At each end of a robot's shoulder travel, a steel tongue runs along a curved groove in the arm's hub face and must be brought to rest by something that gives way. The groove lies at 63 mm from the shoulder axis, is 14 mm wide and 10.5 mm deep, and its ends may be opened into a round pocket; a fixed cheek passes 1.5 mm above the face. The tongue's flat face, 9.5 mm wide, reaches 9.5 mm into the groove, square to the piece, and pushes at a lever of 62 mm. A crash after a control fault brings about 90 J and has to end within 7° or so, but the drive's own 459 N m must do no damage. After a crash the piece is replaced; 400 a year are needed.

Seven degrees at 62 mm is 7.6 mm of travel, so 90 J means a mean force near 12 kN. Rubber would still be soft at that stroke. Acetal flows at about 100 MPa and takes the energy by being squashed for good.

The nose is 11 mm wide and 10 mm thick. It meets the tongue on 9.5 × 9 mm, which starts to yield at 8.6 kN. The drive alone gives 459 / 0.062 = 7.4 kN and leaves it whole. In the 14 mm groove the nose has about 1 to 2 mm on each side to swell into; filling the groove would make it go solid.

A round foot of 16 mm sits in the pocket at the groove's end, 0.08 mm oversize so that it stays put when pressed in. The nose reaches 27 mm from the foot's centre, and 3.2 mm radii join the two. At 10 mm thick it lies 0.5 mm below the hub's face. The outline is the same all through, so it is milled from plate in one setting.

The model, in CadQuery:

```python
"""Shoulder buffer. The origin is the foot's centre, on the groove's floor; x runs along the nose to the tongue, z up to the hub's face."""

import cadquery as cq

# groove, foot, nose, length, t; its round foot sits in a keyhole at the groove's end
BUFFERS = {"J2": (14, 16, 11, 27, 10), "J3": (9, 11, 7, 18, 12)}
BUFFER_GRIP = 0.08

joint = "J2"
_, foot, nose, length, t = BUFFERS[joint]

result = (
    cq.Workplane("XY")
    .circle((foot + BUFFER_GRIP) / 2)
    .extrude(t)
    .union(cq.Workplane("XY").box(length, nose, t, centered=(False, True, False)))
    .edges("|Z")
    .filter(lambda e: 1 < e.Center().x < foot / 2)
    .fillet(3.2)
)
```
